Above the bays of a sideboard, one long rail joins the corner posts, carries the front of the top, and holds the upper track of two sliding doors. Heights are from the floor, x from the middle, depths from the front face.

- Posts: faces at x = ±825, with dowel holes 16 deep, at heights 818 and 852.
- Openings end at 802; the top is glued on at 870.
- Partition stiles stand below at x = ±415, dowelled 14 deep and 8 either side of centre.
- Partition rails butt against the back, 32 deep, at x = ±415, dowelled at height 840 and 8 either side.
- Track brackets, 2.66 thick: one 4 x 30 screw each at height 828, x = ±40.5, ±419 and ±805.
- Loads: 250 N down between the stiles; 265 N down on a bracket, 30 in front of the face and 12 below its screw.
- All dowels are 10 x 40.
- 200 a year. The router takes only 1 m.

At 1,650 mm the rail is too long to rout, so every joint has to be a drilled one. It is a teak moulding, 68 mm high and 32 mm thick, cut to length and drilled for dowels at its ends, underside and back.

The brackets are the hard load. One pries with 265 x 30/12 = 660 N on its screw. The screw has 27 mm in the rail, which at 50 N per mm of thread holds about 1,350 N. The pilot holes stop 3.7 mm short of the back.

At each partition, dowels come in from below and behind, right beside a bracket screw. The holes are at different heights, so that at least 3.5 mm of wood stays between them.

Bending is slight: 250 N at the middle of 790 mm gives about 0.3 mm. The lower front edge is rounded to 4 mm, where hands reach into the bays. The grain runs along the rail, and the finish is oil.

The model, in CadQuery:

```python
"""Upper front rail."""

import cadquery as cq

HEIGHT = 900
SIDES = (-1, 1)  # left, right
TOP_T = 30
CASE_W = 1730
CASE_H = HEIGHT - TOP_T
POST_W = 40
RAIL_T = 32
EASE = 4
LINTEL_Z = 802  # top of the openings
OPENING = 395  # half the width of the centre bay
BAY_OUT = CASE_W / 2 - POST_W
STILE_X = OPENING + POST_W / 2
GLUE_FIT = 0.1
DOWEL_D = 10
DOWEL_DEPTH = 21
FRONT_DOWELS = (818, 852)
PARTITION_DOWELS = 840
DOWEL_PAIR, STILE_DOWEL_Y = (-8, 8), 14
SCREW_D = 4
PILOT = 0.7
BRACKET_SCREW = 30
UPPER_ROD = 816
STEEL_T = 2.66
BRACKET_W = 35
BRACKET_HOLE_Z = 12
BUFFER_OUT = 4
DOOR_W = 425
DOOR_X = 630
DOOR_GAP = 6
WHEEL_SPAN = 275
HANGER_W = 32
TRAVEL = DOOR_X - DOOR_W / 2 - DOOR_GAP / 2
STOP_REACH = (WHEEL_SPAN + HANGER_W + BRACKET_W) / 2 + BUFFER_OUT
STOP_X, BRACKET_X = (DOOR_X + STOP_REACH, DOOR_X - TRAVEL - STOP_REACH), 419

dowel_xs = [s * STILE_X + x for s in SIDES for x in DOWEL_PAIR]
pilot_xs = [s * x for s in SIDES for x in (*STOP_X, BRACKET_X)]

# Rail, eased along the edge toward the opening
rail = (
    cq.Workplane("XY", origin=(0, 0, LINTEL_Z))
    .box(2 * BAY_OUT, RAIL_T, CASE_H - LINTEL_Z, centered=(True, False, False))
    .edges("|X and <Y and <Z")
    .fillet(EASE)
)

# Dowel holes in the ends
for s in SIDES:
    rail = (
        rail.copyWorkplane(cq.Workplane("YZ", origin=(s * BAY_OUT, 0, 0)))
        .pushPoints([(RAIL_T / 2, z) for z in FRONT_DOWELS])
        .circle((DOWEL_D + GLUE_FIT) / 2)
        .cutBlind(-s * DOWEL_DEPTH)
    )

# Dowel holes for the partitions, in the back
rail = (
    rail.copyWorkplane(cq.Workplane("XZ", origin=(0, RAIL_T, 0)))
    .pushPoints([(x, PARTITION_DOWELS) for x in dowel_xs])
    .circle((DOWEL_D + GLUE_FIT) / 2)
    .cutBlind(DOWEL_DEPTH)
)

# Dowel holes for the stiles, in the underside
rail = (
    rail.copyWorkplane(cq.Workplane("XY", origin=(0, 0, LINTEL_Z)))
    .pushPoints([(x, STILE_DOWEL_Y) for x in dowel_xs])
    .circle((DOWEL_D + GLUE_FIT) / 2)
    .cutBlind(DOWEL_DEPTH)
)

# Pilot holes for the stops and rod brackets, in the front
rail = (
    rail.copyWorkplane(cq.Workplane("XZ"))
    .pushPoints([(x, UPPER_ROD + BRACKET_HOLE_Z) for x in pilot_xs])
    .circle(PILOT * SCREW_D / 2)
    .cutBlind(-(BRACKET_SCREW - STEEL_T + 1))
)

result = rail
```
